This is the top of a welded stand that carries a robot arm; 400 a year. The datum is the centre of its upper face, x forward.

Below it: four 90 mm square legs centred at (±615, ±615), 90 mm beams between them along all four sides, and two 90 mm joists along x at y = ±190. All are welded to it.

On it: the robot's base, held by eight M24 bolts at (±262, ±349) and (±349, ±262), which reach 24.8 mm below the face. Two 20 mm pins at (305.5, 305.5) and (−305.5, −305.5) locate it. An oil plug 107 mm behind the centre must be reached from underneath. Two cable clamps with M10 studs, 22 mm long, sit on the rear edge at y = 72 and −60.

Worst load, all at once: 49 kN·m of tilt, 35 kN·m about the vertical and 16 kN sideways.

The tilt puts 49/(8 × 0.436/2) = 28 kN on the hardest-pulled bolt. Nuts beside the joists would be hard to reach, so the plate itself carries the M24 threads. At 25 mm it gives each bolt just over one diameter of thread.

The plate is 1,320 mm square, flush with the legs' outer faces, in S355 because it is welded all round. A 290 mm hole in the middle just fits between the joists and opens the way to the oil plug.

Laser cutting makes the outline and that hole. The bolt and pin holes come later, drilled in a jig after welding, because the weld seams would pull them out of place. The pin holes are reamed only 16 mm deep, so a pin can't drop through. The clamps' M10 threads go 25 mm into the rear edge, at half the thickness. The plate weighs about 330 kg, too much to tumble, so its edges are broken with a grinder.

The part in CadQuery (millimetres):

```python
"""Deck. Its underside lies on z = 0, so the brief's datum, the centre of the upper face, is at z = 25."""

import math
import cadquery as cq

DRILL_POINT, JIG_POINT = 140, 118
BASE_BOLT_R, BASE_BOLT_SPREAD = 432, 62
PEDESTAL_W, DECK_T, DECK_HOLE = 1320, 25, 290
DECK_CORNER = 12
SUPPLY_HOLDERS_Y = {"edge": 72, "signal edge": -60}


def point_of(d, angle=DRILL_POINT):
    return d / 2 / math.tan(math.radians(angle / 2))


def polar(r, angle):
    return r * math.cos(math.radians(angle)), r * math.sin(math.radians(angle))


def both(v):
    return -v, v


def stepped_hole(d, depth, pilot_d, pilot_depth, point):
    """A cutter that goes down from the origin: the full diameter, then the pilot drill with its point."""
    side = [(0, 0), (d / 2, 0), (d / 2, -depth), (pilot_d / 2, -depth)]
    if pilot_depth > depth:
        side.append((pilot_d / 2, -pilot_depth))
    side.append((0, -pilot_depth - point_of(pilot_d, point)))
    return cq.Workplane("XZ").polyline(side).close().revolve(360, (0, 0, 0), (0, 1, 0))


HOLDER_THREAD, HOLDER_PITCH, HOLDER_STUD = 10, 1.5, 22
BASE_BOLT_D = 24
BASE_BOLTS = [polar(math.hypot(BASE_BOLT_R, y), 45 + 90 * k + math.degrees(math.atan2(y, BASE_BOLT_R)))
              for k in range(4) for y in both(BASE_BOLT_SPREAD)]
BASE_PINS = [polar(BASE_BOLT_R, angle) for angle in (45, 225)]
BASE_PIN_D = 20
BASE_PIN_SEAT = 16

# Plate with the centre hole and the base bolts
deck = (
    cq.Workplane("XY")
    .rect(PEDESTAL_W, PEDESTAL_W)
    .extrude(DECK_T)
    .edges("|Z")
    .fillet(DECK_CORNER)
    .faces(">Z")
    .workplane(origin=(0, 0, DECK_T))
    .hole(DECK_HOLE)
    .pushPoints(BASE_BOLTS)
    .hole(BASE_BOLT_D)
)

# Locating pins
pin_hole = stepped_hole(BASE_PIN_D, BASE_PIN_SEAT, BASE_PIN_D - 0.5, BASE_PIN_SEAT, JIG_POINT)
for x, y in BASE_PINS:
    deck = deck.cut(pin_hole.translate((x, y, DECK_T)))

# Holder studs, in the -X edge
stud_depth = HOLDER_STUD + 3
stud_hole = stepped_hole(
    HOLDER_THREAD, stud_depth, HOLDER_THREAD - HOLDER_PITCH, stud_depth + 2 * HOLDER_PITCH, DRILL_POINT
).rotate((0, 0, 0), (0, 1, 0), -90)
for y in SUPPLY_HOLDERS_Y.values():
    deck = deck.cut(stud_hole.translate((-PEDESTAL_W / 2, y, DECK_T / 2)))

result = deck
```
